- Intermediate shaft in the two-stage gearbox of a robot's main axis; it takes torque from a wheel and drives a large gear.
- Datum: one end of the shaft. Bearings 6205 (25 mm bore, 15 mm wide) sit at 0 to 15 and 75 to 90 mm.
- The driving wheel's hub, 24.96 mm bore with a 6 mm keyway, is pressed on at 15 to 37 mm; the key only backs up the press fit.
- The driven gear has 169 teeth, module 2, 20°, profile shift -0.3. Its face spans 40 to 71.75 mm and its centre is fixed at 184 mm.
- The mesh needs 0.1 mm of play; the gear's teeth are already 0.02 mm thin.
- Ratio about 11:1. The large gear carries 650 N m rated and 1,500 N m peak, reversing, at 19 rpm.
- Runs in oil or grease.
- 600 a year.

At 184 mm centres a 15-tooth pinion gives 11.3:1. Fifteen teeth would be undercut, so they get a +0.3 profile shift; the gear's -0.3 keeps the centre distance standard. The teeth are thinned by 0.08 mm to complete the play.

Shaft and teeth are one piece. The root circle is 26.2 mm, so a separate pinion on a 25 mm shaft would have 0.6 mm of rim. That root also stands above the journals, so the hob runs out freely at both ends, and the tooth ends become shoulders for wheel and bearing. The teeth are 38 mm wide and overlap the gear by about 3 mm each side.

Peak torque is 1,500 / 11.27 = 133 N m. On the 21.5 mm left under the keyseat that is 68 MPa. The tooth flanks work harder, so the shaft is 16MnCr5: turned, keyseated, hobbed and case-hardened, with both 25.01 mm journals then ground between centres.

The part in build123d (millimetres):

```python
"""Pinion shaft, along Z. The end that serves as datum lies at Z = -4, so each Z here is 4 less than the brief's figure."""

import math
from build123d import *

TIGHT = 0.02  # bearing seats and ground pins
LAY_KEY = (6, 6, 20, 3.5)


def polar(r, angle, about=(0, 0)):
    return about[0] + r * math.cos(math.radians(angle)), about[1] + r * math.sin(math.radians(angle))


def heading(a, b):
    return math.degrees(math.atan2(b[1] - a[1], b[0] - a[0]))


SLOW_M = 2
PINION_TEETH = 15
SLOW_SHIFT = 0.3
BACKLASH, PINION_BACKLASH = 0.02, 0.08  # off each wheel and each pinion; the shop has no gear grinder, so the teeth stay as hobbed
PINION_W, PINION_SHAFT_W = (33, 71), (-4, 86)
LAY_D = 25 + TIGHT / 2
LAY_KEY_W = 22
WAY = {"X": Vector(1, 0, 0), "Y": Vector(0, 1, 0), "Z": Vector(0, 0, 1)}
CUT = Mode.SUBTRACT


def across(axis, level):
    """The sketch plane square to an axis; it has the two other coordinates in their order."""
    return {"X": Plane.YZ.offset(level), "Y": Plane.XZ.offset(-level), "Z": Plane.XY.offset(level)}[axis]


def outline(*points):
    """A polygon; a third number rounds that corner."""
    if sum(a[0] * b[1] - b[0] * a[1] for a, b in zip(points, points[1:] + points[:1])) < 0:
        points = points[::-1]
    with BuildSketch() as sketch:
        Polygon(*[p[:2] for p in points], align=None)
        for x, y, r in (p for p in points if len(p) > 2 and p[2]):
            fillet(sketch.vertices().sort_by_distance((x, y, 0))[0], r)
    return sketch.sketch


def lever(a, ra, b, rb):
    """Two circles and the tangents between them."""
    along, spread = heading(a, b), math.degrees(math.acos((ra - rb) / math.dist(a, b)))
    with BuildSketch() as sketch:
        with BuildLine():
            big = ThreePointArc(polar(ra, along + spread, a), polar(ra, along + 180, a), polar(ra, along - spread, a))
            small = ThreePointArc(polar(rb, along - spread, b), polar(rb, along, b), polar(rb, along + spread, b))
            Line(big @ 1, small @ 0)
            Line(small @ 1, big @ 0)
        make_face()
    return sketch.sketch


def pad(sketch, axis, start, end, draft=0, mode=Mode.ADD):
    """Extrudes a sketch along an axis; with draft it narrows toward the end."""
    plane = across(axis, start)
    solid = extrude(sketch, abs(end - start), dir=(0, 0, 1), taper=draft, mode=Mode.PRIVATE)
    if plane.z_dir.dot(WAY[axis]) * (end - start) < 0:
        solid = solid.mirror(Plane.XY)
    add(plane * solid, mode=mode)


def pocket(sketch, axis, start, end, draft=0):
    pad(sketch, axis, start, end, draft, CUT)


def turned(*points):
    """Revolves (radius, z) points about Z; a third number chamfers that corner."""
    line = []
    for before, p, after in zip(points[-1:] + points, points, points[1:] + points[:1]):
        line += [polar(p[2], heading(p, q), p) for q in (before, after)] if len(p) > 2 else [p]
    revolve(Plane.XZ * outline(*line), Axis.Z)


def key_shape(key, at=0):
    width, _, length, _ = key
    return lever((0, at - (length - width) / 2), width / 2, (0, at + (length - width) / 2), width / 2)


def keyseats(key, d, z, *sides):
    """In a shaft along Z, on its -X or +X side."""
    for side in sides:
        pocket(key_shape(key, z), "X", side * (d / 2 - key[3]), side * (d / 2 + 1))


def tip_radius(module, teeth, shift=0):
    return module * (teeth / 2 + 1 + shift)


def tooth_angle(r, module, teeth, shift=0, backlash=BACKLASH):
    """Half the angle of a 20 degree involute tooth at radius r."""
    alpha = math.radians(20)
    roll = math.acos(min(module * teeth / 2 * math.cos(alpha) / r, 1))
    thickness = module * (math.pi / 2 + 2 * shift * math.tan(alpha)) - backlash
    return math.degrees(thickness / (module * teeth) + math.tan(alpha) - alpha - math.tan(roll) + roll)


def gear_teeth(module, teeth, start, end, shift=0, backlash=BACKLASH):
    """Cuts the gaps of a spur gear, with a tooth on +X."""
    tip = tip_radius(module, teeth, shift)
    root, base = tip - 2.25 * module, module * teeth / 2 * math.cos(math.radians(20))
    low = max(root, base)
    radii = (low, 0.6 * low + 0.4 * tip, tip)
    with BuildSketch(mode=Mode.PRIVATE) as gaps:
        Circle(tip + 1)
        edges = []
        for k in range(teeth):
            a, b = 360 * k / teeth, 360 * (k + 1) / teeth
            up, down, after = ([polar(r, mid + side * tooth_angle(r, module, teeth, shift, backlash)) for r in (root, *radii)] for mid, side in ((a, -1), (a, 1), (b, -1)))
            edges += [Edge.make_three_point_arc(*up[1:]), Edge.make_line(up[3], down[3]), Edge.make_three_point_arc(*down[:0:-1]), Edge.make_line(down[0], after[0])]
            if base > root:
                edges += [Edge.make_line(*up[:2]), Edge.make_line(*down[:2])]
        add(Face(Wire(edges)), mode=CUT)
    pocket(gaps.sketch, "Z", start, end)


def pinion_shaft_blank():
    (a, d), (b, c), r = PINION_SHAFT_W, PINION_W, LAY_D / 2
    tip = tip_radius(SLOW_M, PINION_TEETH, SLOW_SHIFT)
    with BuildPart() as part:
        turned((0, a), (r, a, 1), (r, b), (tip, b), (tip, c), (r, c), (r, d, 1), (0, d))
    return part.part


with BuildPart() as part:
    add(pinion_shaft_blank())
    gear_teeth(SLOW_M, PINION_TEETH, *PINION_W, SLOW_SHIFT, PINION_BACKLASH)
    keyseats(LAY_KEY, LAY_D, LAY_KEY_W, 1)

result = part.part
```
